Positions are from the motor's mounting face, + toward the output.

- Carries rotor, coupling hub and encoder disc; 63 N m peak, 3,000 r/min, 1,470 N sideways at +74, 490 N axially.
- Hub: bore 34.984 to 35.000, +24.5 to +58.5, pressed on; key 10 x 8 x 32 at +41.5. Shaft ends at +79 with an M12 thread.
- Lip seal for 38 mm, -4.5 to +2.5.
- Front bearing 40 x 18, -11 to -29, held both ways; circlip 1.75 thick.
- Rotor core and end rings, 48 mm bore, -36 to -144; core tab 5.8 wide, 2.5 high.
- Rear bearing 30 x 16, from -156.
- Wall with a 21 mm hole, -177 to -181.
- Encoder boss: 1:10 taper bore, 11.9 mm at -184, 19 deep; M4 screw; 2 mm pin at -186.5.
- Key, tab and pin in line.
- 3,000 a year.

At the root of the 35 mm end bending is 1,470 x 71 / 4,209 = 25 MPa, with 7.5 MPa of torsion; the sharp circlip groove sees 24 MPa. Plain C45 bar bears even four times that, turned from both ends and ground between its centres so that all seats share one axis.

The diameters rise from both ends to a 52 mm collar, so every piece slides on over smaller steps. The collar is the front bearing's shoulder on one side and the rotor's stop on the other. A groove 1.85 wide takes the circlip.

Hub and bearing seats are drawn 0.01 over size, for a light press. The core seat is 48.05, and a 6 mm keyway takes the tab. The 38 mm land should be hardened under the seal's lip.

Behind the rear bearing a 20 mm neck clears the wall by 0.5; the step beside it can stand on a tube while the hub is pressed on. The taper then centres the encoder without play.

CAD program (FreeCAD, mm):

```python
"""Shaft. z = 0 is the motor's mounting face; both keyways and the encoder's pin lie on +x."""

import math
import FreeCAD as App
import Part
from FreeCAD import Vector

LEAD_IN = 0.5
PRESS, BEARING_PRESS = 0.05, 0.01  # on the diameter
PITCH = {3: 0.5, 4: 0.7, 5: 0.8, 6: 1, 8: 1.25, 12: 1.75}
CENTRE = {4: (4.3, 6.7, 3.2), 12: (13, 18.1, 9.5)}  # DIN 332 D: bore before the thread, mouth of the 60 degree seat, depth of the bore
STACK_X = -40
CORE_BORE = 48
TAB_W = 6
TAB_H = 2.5
RING_T = 4
FRONT_BEARING, FRONT_BEARING_X = (40, 80, 18, 52.6, 69.8), -11  # 6208, locates the rotor
REAR_BEARING, REAR_BEARING_X = (30, 62, 16, 40.4, 54), -156  # 6206, floats
RETAINER_X = FRONT_BEARING_X - FRONT_BEARING[2]
CLIP_GROOVE_D = 37.5
CLIP_GROOVE_W = 1.85
SHAFT_D, SHAFT_END, SHAFT_SHOULDER = 35, 79, 3
END_THREAD, SEAL_LAND_D, JOURNAL_X, COLLAR_D = 28, 38, -5.5, 52
CORE_SEAT_END, REAR_SHOULDER_D, NECK_D = -147, 37, 20
STUB_X, STUB_D, STUB_L, STUB_TAPER, STUB_THREAD = -183, 12, 19, 1 / 10, 11  # the taper centres the encoder's boss without play
KEY_W = 10
KEY_H = 8
KEY_L = 32
KEYWAY_DEPTH = 5
HUB_X = 24.5
HUB_BOSS_L = 25
HUB_DISC_T = 9
KEY_X = HUB_X + (HUB_BOSS_L + HUB_DISC_T) / 2
PIN_D = 2
PIN_L = 6
STUB_PIN_X = -186.5
STUB_PIN_FOOT = 2.5
FLIP = App.Rotation(Vector(1, 0, 0), 180)


def lean(depth, angle):
    return depth * math.tan(math.radians(angle))


def profile(*points):
    """Half the section of a round piece, from (radius, z) corners."""
    corners = [Vector(r, 0, z) for r, z in points]
    return Part.Face(Part.makePolygon(corners + corners[:1]))


def revolved(*points):
    """A round piece about the z axis, from (radius, z) corners."""
    return profile(*points).revolve(Vector(0, 0, 0), Vector(0, 0, 1), 360)


def slot(x, z, centres, width, height):
    """A slot along z that rises from x towards +x, with its end arcs' centres this far apart."""
    r, low, high = width / 2, z - centres / 2, z + centres / 2
    wire = Part.Wire([
        Part.makeLine(Vector(x, r, low), Vector(x, r, high)),
        Part.Arc(Vector(x, r, high), Vector(x, 0, high + r), Vector(x, -r, high)).toShape(),
        Part.makeLine(Vector(x, -r, high), Vector(x, -r, low)),
        Part.Arc(Vector(x, -r, low), Vector(x, 0, low - r), Vector(x, r, low)).toShape(),
    ])
    return Part.Face(wire).extrude(Vector(height, 0, 0))


def drilled_depth(d, thread):
    return thread + 1.5 * PITCH[d] + 0.05


def tapped(d, thread):
    """A blind tapped hole under z = 0, with its chamfer."""
    r, core, floor = d / 2, round(d - PITCH[d] + 0.01, 1) / 2, drilled_depth(d, thread)
    return revolved((0, 0), (r + 0.3, 0), (r, -0.3), (r, -thread), (core, -thread), (core, -floor), (0, -floor))


def centre_hole(d, thread):
    """A tapped centre hole under z = 0: the 60 degree seat and a clearance bore lie before the thread."""
    bore, mouth, depth = CENTRE[d]
    seat = revolved((0, 0), (mouth / 2, 0), (bore / 2, -lean((mouth - bore) / 2, 60)), (bore / 2, -depth), (0, -depth))
    return tapped(d, thread).fuse(seat).removeSplitter()


SHAFT_STEPS = [
    (SHAFT_D + BEARING_PRESS, SHAFT_SHOULDER),
    (SEAL_LAND_D, JOURNAL_X),
    (FRONT_BEARING[0] + BEARING_PRESS, RETAINER_X),
    (COLLAR_D, STACK_X + RING_T),
    (CORE_BORE + PRESS, CORE_SEAT_END),
    (REAR_SHOULDER_D, REAR_BEARING_X),
    (REAR_BEARING[0] + BEARING_PRESS, REAR_BEARING_X - REAR_BEARING[2] - LEAD_IN),
    (NECK_D, STUB_X),
    (STUB_D, STUB_X - STUB_L),
]


def stub_r(x):
    """The radius of the encoder's taper at x."""
    return (STUB_D - (STUB_X - x) * STUB_TAPER) / 2


def shaft_corners():
    """(radius, z) along the shaft, with a lead-in on every step."""
    corners, start = [], SHAFT_END
    for k, (d, end) in enumerate(SHAFT_STEPS):
        r = d / 2
        rising = k == 0 or d > SHAFT_STEPS[k - 1][0]
        falling = k == len(SHAFT_STEPS) - 1 or d > SHAFT_STEPS[k + 1][0]
        corners += [(r - LEAD_IN, start), (r, start - LEAD_IN)] if rising else [(r, start)]
        r = stub_r(end + LEAD_IN) if start == STUB_X else r
        corners += [(r, end + LEAD_IN), (r - LEAD_IN, end)] if falling else [(r, end)]
        start = end
    return corners


tail = STUB_X - STUB_L
shaft = revolved((0, SHAFT_END), *shaft_corners(), (0, tail))
groove = (FRONT_BEARING_X, FRONT_BEARING_X + CLIP_GROOVE_W)
shaft = shaft.cut(revolved((CLIP_GROOVE_D / 2, groove[0]), (COLLAR_D, groove[0]), (COLLAR_D, groove[1]), (CLIP_GROOVE_D / 2, groove[1])))
shaft = shaft.cut(slot(SHAFT_D / 2 - KEYWAY_DEPTH, KEY_X, KEY_L - KEY_W, KEY_W, KEY_H))
shaft = shaft.cut(slot(CORE_BORE / 2 - TAB_H - LEAD_IN, (STACK_X + CORE_SEAT_END) / 2, STACK_X - CORE_SEAT_END, TAB_W, KEY_H))  # for the laminations' tabs
shaft = shaft.cut(Part.makeCylinder(PIN_D / 2, PIN_L, Vector(STUB_PIN_FOOT - LEAD_IN, 0, STUB_PIN_X), Vector(1, 0, 0)))
shaft = shaft.cut(centre_hole(12, END_THREAD).translated(Vector(0, 0, SHAFT_END)))
shaft = shaft.cut(centre_hole(4, STUB_THREAD).transformed(App.Placement(Vector(0, 0, tail), FLIP).toMatrix()))

result = shaft.removeSplitter()
Part.show(result)
```
